A small four-rotor camera craft needs a cover for its electronics, 40,000 a year, that survives 10 N on its crown. Positions are from the centre of the rotor square, heights from the ground. Two 1.4 mm screws with 2.5 mm heads hold it at y = ±18.3 mm, on lugs 28.3 mm high. Its tail locates in two 1.5 mm holes at x = -37.6, y = ±4.4 mm, open at 28.0 mm and 4 mm deep. Round rotor guards of 23.1 mm radius, centred at x and y = ±26.9 mm and 30 mm high, bound it at the sides. A lens with a 10 mm rim looks out forwards, tilted 12 degrees upward, from x = 13.2 mm, height 40.5 mm. An upright aerial, 2.2 mm thick at most, must pass out at x = -4.1, y = -4.7 mm as the cover is lowered. A push button ending at x = 0.5, y = 8.9 mm, height 38.8 mm, must work from outside. It sits on the left edge of the camera's video board, whose right edge is at y = -6.7 mm and needs backing when the button is pressed.

A cover that is hit daily should dent and recover, so it is moulded in polypropylene with a nominal 0.8 mm skin, domed to carry the crown load down to two screw bosses at 5 N each. The flanks are scooped to follow the rotor guards with about 0.15 mm to spare, which gives the electronics all the width there is.

It draws vertically; only the lens opening, 11.8 mm across, needs a slide. The screws sit in 3 mm wells that hide their heads. At the tail, two 1.3 mm pegs replace further screws.

The aerial has to be found blind during assembly, so a funnel narrows from 4.2 mm to a 2.8 mm hole. A groove outlines a band across the crown. At its left end the groove cuts right through and frees a tongue, whose fin rests 0.2 mm from the button and presses it when pushed.

The model, in FreeCAD:

```python
"""Canopy."""

import math
import FreeCAD as App
import Part
from FreeCAD import Vector

MOTOR_XY = 26.9  # 76 across the diagonal
DRAFT = 0.8
SLOPE = math.tan(math.radians(DRAFT))
DUCT_LOW = 21.3
POST_AT = 18.3  # the 25.9 mm square of whoop flight boards, turned 45 degrees
PEG_X = -37.6
PEG_Y = 4.4
PEG_D = 1.3
PEG_TIP = 25.2
LAMP_TOP = 28.0
GROMMET_TOP = 27.5
SCREW_CLEAR = 1.6
LENS_X, LENS_Z, CAMERA_TILT = 13.2, 40.5, 12
VIDEO_BOARD = (13.4, 12.6)
VIDEO_AT = 12.4
CAMERA_PCB_T = 0.8
BUTTON_UP, BUTTON_OUT = 1.0, 2.2  # the channel button on the video board's left edge
WHIP_Y = -4.7
WHIP_HOLE_X = -4.1
HOLDER_T = 0.8
HOLDER_TOP = GROMMET_TOP + HOLDER_T
SKIN = 0.8
WING_Z = 28.3
BACK = [(-42, 29.4, 0.88), (-35, 33.4, 0.88), (-28, 37.7, 0.88), (-21, 41.7, 0.88), (-14, 45.4, 0.89),  # x, height of the spine, width
        (-7, 48.1, 0.96), (0, 49.5, 1.0), (7, 49.1, 1.02), (14, 47.0, 1.02), (21, 44.0, 1.02), (28, 40.0, 1.02)]
BELL = [(0, 1.0), (3, 0.965), (6, 0.855), (9, 0.67), (12, 0.47), (15, 0.31), (18, 0.185), (22, 0.075), (26, 0.0), (30, -0.06)]  # y, share of the height
BROW_X, BROW_Z, BROW_FALL = 9.7, 48.5, 1.15
FRONT_SCOOP = [(23.15, 22.0), (23.25, 29.0), (23.5, 34.0), (24.1, 37.5), (25.1, 41.0), (26.5, 44.0), (28.2, 46.5), (29.9, 48.5), (32.0, 50.5)]  # radius from the duct's axis, z
REAR_SCOOP = [(23.15, 22.0), (23.55, 50.5)]
FACE = [(10.6, 51.0), (11.3, 46.5), (12.9, 40.5), (15.2, 35.5), (18.2, 31.9), (21.7, 28.9), (25.0, 26.8)]  # x, z
RIM_Z, SKIRT_LEAN = 29.4, 0.12
WING_Y, NOSE_X, NOSE_R, TAIL_X, TAIL_R, TAIL_TIP = 24.6, 21.7, 13.0, -38.7, 19.0, -39.9  # at the rim
WING_SKIRT = (19.5, 23.8, 27.3, 24.6, 8.0)  # the rim falls from, to, down to z; the skirt's foot and width
NOSE_SKIRT = (19.0, 20.7, 27.8, 25.2, 9.0)
SKIRT_CORNER = 1.9
LENS_HOLE_D, LENS_HOLE_Z, WHIP_HOLE_D = 11.8, 40.2, 2.8
FUNNEL_D, FUNNEL_BOSS_D, FUNNEL_LOW, FUNNEL_TOP = 4.2, 5.2, 43.4, 44.8  # leads the whip into its hole
WELL_D, WELL_FLOOR, WELL_BOSS_D, PEG_ROOT_D = 3.0, 0.7, 4.6, 2.2
BAND_X, BAND_L, BAND_W, GROOVE_W, GROOVE_DEEP, TONGUE_FROM = 0.15, 26.6, 4.9, 0.85, 0.35, 6.0
FIN_T, FIN_PLAY = 0.9, 0.2  # under the band, either side of the video board
VENT_UPPER = [(-6.2, 11.5), (-6.2, 10.0), (-6.7, 8.3), (-7.6, 7.0), (-9.0, 5.9), (-11.2, 4.8), (-15.6, 3.7)]
VENT_LOWER = [(-15.7, 3.9), (-10.4, 7.2), (-6.7, 11.6)]
STRIPES, STRIPE_DEEP, STRIPE_R, STRIPE_AT = (31.4, 33.0, 34.6), 0.08, 22.0, 54  # three crescents in each rear scoop
CAMERA = App.Placement(Vector(LENS_X, 0, LENS_Z), App.Rotation(Vector(0, 1, 0), -CAMERA_TILT))  # x along the line of sight
POSTS = [(POST_AT, 0), (0, POST_AT), (-POST_AT, 0), (0, -POST_AT)]
PEGS = [(PEG_X, PEG_Y), (PEG_X, -PEG_Y)]
UP = Vector(0, 0, 1)


def xz(*points):
    """Points on the XZ plane."""
    return [Vector(x, 0, z) for x, z in points]


def polygon(points):
    """A flat face with these corners."""
    return Part.Face(Part.makePolygon([*points, points[0]]))


def spline(points, **options):
    """A smooth edge through points."""
    curve = Part.BSplineCurve()
    curve.interpolate(Points=points, **options)
    return curve.toShape()


def spline_face(points, corners, **options):
    """A flat face between a smooth edge through points and straight edges round the corners."""
    straight = Part.makePolygon([points[-1], *corners, points[0]])
    return Part.Face(Part.Wire([spline(points, **options), *straight.Edges]))


def turned(*profile):
    """A solid of revolution about z through (r, z) corners."""
    return polygon(xz(*profile)).revolve(Vector(0, 0, 0), UP, 360)


def drafted(x, y, length, width, wide_z, narrow_z, slope=SLOPE):
    """A block about (x, y) that narrows by the draft from one height to the other."""
    less = 2 * slope * abs(wide_z - narrow_z)
    outlines = []
    for z, off in ((wide_z, 0), (narrow_z, less)):
        dx, dy = (length - off) / 2, (width - off) / 2
        corners = [Vector(x - dx, y - dy, z), Vector(x + dx, y - dy, z), Vector(x + dx, y + dy, z), Vector(x - dx, y + dy, z)]
        outlines.append(Part.makePolygon([*corners, corners[0]]))
    return Part.makeLoft(outlines, True, True)


def pin(d, wide_z, narrow_z):
    """A round pin on the z axis that narrows by the draft from its top down to its foot."""
    height = wide_z - narrow_z
    return Part.makeCone(d / 2 - SLOPE * height, d / 2, height, Vector(0, 0, narrow_z))


def rates(values, places):
    """The slope of a row of values at each of its places."""
    last = len(values) - 1
    return [(values[min(k + 1, last)] - values[max(k - 1, 0)]) / (places[min(k + 1, last)] - places[max(k - 1, 0)]) for k in range(last + 1)]


def inset(curve, wall):
    """The points of a rising curve, moved to its right by a wall."""
    across = rates([p[0] for p in curve], [p[1] for p in curve])
    return [(u + wall / math.hypot(1, s), v - wall * s / math.hypot(1, s)) for (u, v), s in zip(curve, across)]


def bell(x, height, width, rise, wall, to_z):
    """The canopy's cross section at x, a wall's thickness under its skin, closed at to_z; rise is the spine's slope."""
    ys, zs = [y * width for y, _ in BELL], [WING_Z + (height - WING_Z) * share for _, share in BELL]
    falls = [0, *rates(zs, ys)[1:]]
    half = [(y, z - wall * math.hypot(1, fall, rise * share)) for y, z, fall, (_, share) in zip(ys, zs, falls, BELL)]
    points = [Vector(x, -y, z) for y, z in half[:0:-1]] + [Vector(x, y, z) for y, z in half]
    steps = [-float(y) for y, _ in BELL[:0:-1]] + [float(y) for y, _ in BELL]
    edge = half[-1][0]
    return spline_face(points, [Vector(x, edge, to_z), Vector(x, -edge, to_z)], Parameters=steps)


def back(wall):
    """The lofted back, crown and wings, before the scoops and the face are cut."""
    rises = rates([row[1] for row in BACK], [row[0] for row in BACK])
    sections = [bell(*row, rise, wall, DUCT_LOW + 2 - 2 * wall).OuterWire for row, rise in zip(BACK, rises)]
    return Part.makeLoft(sections, True, False, False, 8)


def plan(z, wall):
    """Wing tips, nose and swallow tail at one height."""
    grow = (RIM_Z - z) * SKIRT_LEAN - wall
    left, right, side = TAIL_X - TAIL_R / 2, NOSE_X - NOSE_R / 2, WING_Y + grow
    nose_y = math.sqrt((NOSE_R + grow) ** 2 - (NOSE_R / 2) ** 2)
    tail_y = math.sqrt((TAIL_R - grow) ** 2 - (TAIL_R / 2) ** 2)
    port = [Vector(left, tail_y, z), Vector(left, side, z), Vector(right, side, z), Vector(right, nose_y, z)]
    starboard = [Vector(right, -nose_y, z), Vector(right, -side, z), Vector(left, -side, z), Vector(left, -tail_y, z)]
    nose = Part.Arc(port[-1], Vector(NOSE_X + grow, 0, z), starboard[0]).toShape()
    tail = Part.Arc(starboard[-1], Vector(TAIL_X - grow, 0, z), port[0]).toShape()
    return Part.Wire([*Part.makePolygon(port).Edges, nose, *Part.makePolygon(starboard).Edges, tail])


def hull(wall):
    """The canopy as a solid, a wall's thickness under its skin."""
    skirts = Part.makeLoft([plan(DUCT_LOW - 1, wall), plan(FACE[0][1], wall)], True, True)
    curve = inset(FRONT_SCOOP, wall)
    front_scoop = spline_face(xz(*curve), xz((curve[-1][0], 55), (0, 55), (0, 20), (curve[0][0], 20)))
    front_scoop = front_scoop.revolve(Vector(0, 0, 0), UP, 360)
    foot, head = inset(REAR_SCOOP, wall * (1 + len(STRIPES) * STRIPE_DEEP))
    rear_scoop = turned((0, 20), (foot[0], 20), foot, head, (0, head[1])).rotated(Vector(0, 0, 0), UP, 180)
    body = back(wall)
    for side in (1, -1):
        body = body.cut(front_scoop.translated(Vector(MOTOR_XY, side * MOTOR_XY, 0)))
    for side in (1, -1):
        body = body.cut(rear_scoop.translated(Vector(-MOTOR_XY, side * MOTOR_XY, 0)))
    # the face round the lens, sweeping down into the nose
    curve = inset(FACE[::-1], -wall)
    face = spline_face(xz(*curve), xz((40, curve[-1][1]), (40, 20), (curve[0][0], 20)))
    body = body.cut(face.translated(Vector(0, -40, 0)).extrude(Vector(0, 80, 0)))
    brow = bell(BROW_X, BROW_Z, 1.1, BROW_FALL, wall, 70)
    body = body.cut(brow.translated(Vector(-3, 0, 3 * BROW_FALL)).extrude(Vector(9, 0, -9 * BROW_FALL)))
    return body.common(skirts)


def skirt(fall_from, fall_to, fall_z, foot, width):
    """Where the rim falls to a turned-down tip, along +x."""
    dip = polygon(xz((fall_from, RIM_Z), (fall_to, fall_z), (fall_to + 4, fall_z), (fall_to + 4, RIM_Z)))
    dip = dip.translated(Vector(0, -width, 0)).extrude(Vector(0, 2 * width, 0))
    tip = polygon([Vector(fall_to, -width / 2, foot), Vector(fall_to, width / 2, foot),
                   Vector(fall_to, width / 2 + 0.3, RIM_Z), Vector(fall_to, -width / 2 - 0.3, RIM_Z)]).extrude(Vector(4, 0, 0))
    corners = [e for e in tip.Edges if abs(e.CenterOfMass.z - foot) < 1e-4 and e.BoundBox.XLength > 3]
    tip = tip.makeFillet(SKIRT_CORNER, corners)
    return dip.fuse(tip).removeSplitter()


def button_fins():
    """One fin under the tongue presses the channel button; the other backs the video board."""
    button = CAMERA.multVec(Vector(-VIDEO_AT - CAMERA_PCB_T / 2, 0, BUTTON_UP))
    x, z = button.x, button.z
    block = drafted(x, 0, FIN_T + 0.2, 2 * BAND_L, z + 7, z - 1.2)
    fins = []
    for side, edge in ((1, VIDEO_BOARD[0] / 2 + BUTTON_OUT + FIN_PLAY), (-1, VIDEO_BOARD[0] / 2 + FIN_PLAY)):
        fin = polygon([Vector(-BAND_W, side * y, h) for y, h in ((edge - 7 * SLOPE, z + 7), (edge, z - 0.4), (edge + 0.5, z - 1.2), (BAND_L / 2 - 1.2, z - 1.2), (BAND_L / 2 - 1.2, z + 7))])
        fins.append(fin.extrude(Vector(2 * BAND_W, 0, 0)).common(block))
    return fins


def canopy_room():
    """All that lies under the canopy: its hollow and what is below its rim, less bosses and pegs."""
    room = Part.makeBox(130, 100, 20, Vector(-65, -50, RIM_Z - 20))
    room = room.cut(skirt(*NOSE_SKIRT))
    for angle in (90, 270):
        room = room.cut(skirt(*WING_SKIRT).rotated(Vector(0, 0, 0), UP, angle))
    room = room.fuse(hull(SKIN))
    for x, y in POSTS[1::2]:
        room = room.cut(pin(WELL_BOSS_D + 0.2, HOLDER_TOP + 7, HOLDER_TOP).translated(Vector(x, y, 0)))
    for fin in button_fins():
        room = room.cut(fin)
    peg = turned((0, PEG_TIP), (PEG_D / 2 - 0.15, PEG_TIP), (PEG_D / 2, PEG_TIP + 0.3), (PEG_D / 2, LAMP_TOP), (PEG_ROOT_D / 2 - 0.1, LAMP_TOP),
                 (PEG_ROOT_D / 2, LAMP_TOP + 6), (0, LAMP_TOP + 6))
    for x, y in PEGS:
        room = room.cut(peg.translated(Vector(x, y, 0)))
    # the whip's funnel
    room = room.cut(pin(FUNNEL_BOSS_D + 0.2, FUNNEL_LOW + 7, FUNNEL_LOW).translated(Vector(WHIP_HOLE_X, WHIP_Y, 0)))
    funnel = Part.makeCone(FUNNEL_D / 2, WHIP_HOLE_D / 2, FUNNEL_TOP - FUNNEL_LOW, Vector(WHIP_HOLE_X, WHIP_Y, FUNNEL_LOW))
    return room.fuse(funnel)


def rear_scoop_r(z):
    (r0, z0), (r1, z1) = REAR_SCOOP
    return r0 + (r1 - r0) * (z - z0) / (z1 - z0)


def lens_hole():
    hole = Part.makeCone(LENS_HOLE_D / 2 - 0.1, LENS_HOLE_D / 2 + 1.1, 60)
    hole.Placement = App.Placement(Vector(BROW_X - 1, 0, LENS_HOLE_Z), App.Rotation(Vector(1, 1, 1), 120))  # along +x
    return hole


def slot(length, width, z, height):
    """An upright block with round ends, long in y, about the band's middle."""
    r, y = width / 2, (length - width) / 2
    a, b = Vector(BAND_X + r, -y, z), Vector(BAND_X + r, y, z)
    c, d = Vector(BAND_X - r, y, z), Vector(BAND_X - r, -y, z)
    outline = Part.Wire([Part.LineSegment(a, b).toShape(), Part.Arc(b, Vector(BAND_X, y + r, z), c).toShape(),
                         Part.LineSegment(c, d).toShape(), Part.Arc(d, Vector(BAND_X, -y - r, z), a).toShape()])
    return Part.Face(outline).extrude(Vector(0, 0, height))


def canopy_skin():
    """The canopy's outside as one solid, with the vents, wells, groove and antenna hole sunk into it."""
    floor = HOLDER_TOP + WELL_FLOOR
    low = RIM_Z + 4
    groove = slot(BAND_L, BAND_W, low, 20).cut(slot(BAND_L - 2 * GROOVE_W, BAND_W - 2 * GROOVE_W, low, 20))
    # cut through at the left end, which leaves a tongue over the channel button
    groove = groove.cut(back(GROOVE_DEEP).cut(Part.makeBox(200, 100, 100, Vector(-100, TONGUE_FROM, -10))))

    # the tail's tips are blunt
    behind = polygon(xz((-60, 15), (TAIL_TIP + SKIRT_LEAN * (15 - RIM_Z), 15), (TAIL_TIP + SKIRT_LEAN * (60 - RIM_Z), 60), (-60, 60)))
    skin = hull(0).cut(behind.translated(Vector(0, -50, 0)).extrude(Vector(0, 100, 0)))
    skin = skin.cut(groove)
    for k, z in enumerate(STRIPES, 1):
        shift = rear_scoop_r(z) + STRIPE_DEEP * k - STRIPE_R
        stripe = Part.makeCone(STRIPE_R, STRIPE_R + rear_scoop_r(z + 15) - rear_scoop_r(z), 15, Vector(-shift, 0, z))
        for side in (1, -1):
            skin = skin.cut(stripe.rotated(Vector(0, 0, 0), UP, 180 + side * STRIPE_AT).translated(Vector(-MOTOR_XY, -side * MOTOR_XY, 0)))

    upper = [Vector(x, y, low) for x, y in VENT_UPPER]
    lower = [Vector(x, y, low) for x, y in VENT_LOWER]
    chord = upper[0] - lower[-1]
    bulge = (upper[0] + lower[-1]) * 0.5 + Vector(-chord.y, chord.x, 0) * (0.2 / chord.Length)
    vent = Part.Face(Part.Wire([spline(upper), Part.LineSegment(upper[-1], lower[0]).toShape(),
                                Part.Arc(*lower).toShape(), Part.Arc(lower[-1], bulge, upper[0]).toShape()])).extrude(Vector(0, 0, 20))
    skin = skin.cut(vent)
    skin = skin.cut(vent.mirror(Vector(0, 0, 0), Vector(0, 1, 0)))
    skin = skin.cut(Part.makeCylinder(WHIP_HOLE_D / 2, 20, Vector(WHIP_HOLE_X, WHIP_Y, low)))

    well = turned((0, HOLDER_TOP - 1), (SCREW_CLEAR / 2, HOLDER_TOP - 1), (SCREW_CLEAR / 2, floor), (WELL_D / 2 - 0.05, floor),
                  (WELL_D / 2 + 0.05, floor + 6), (0, floor + 6))
    for x, y in POSTS[1::2]:
        skin = skin.cut(well.translated(Vector(x, y, 0)))
    return skin


def make_canopy():
    return canopy_skin().cut(lens_hole()).cut(canopy_room())


result = make_canopy()
Part.show(result)
```
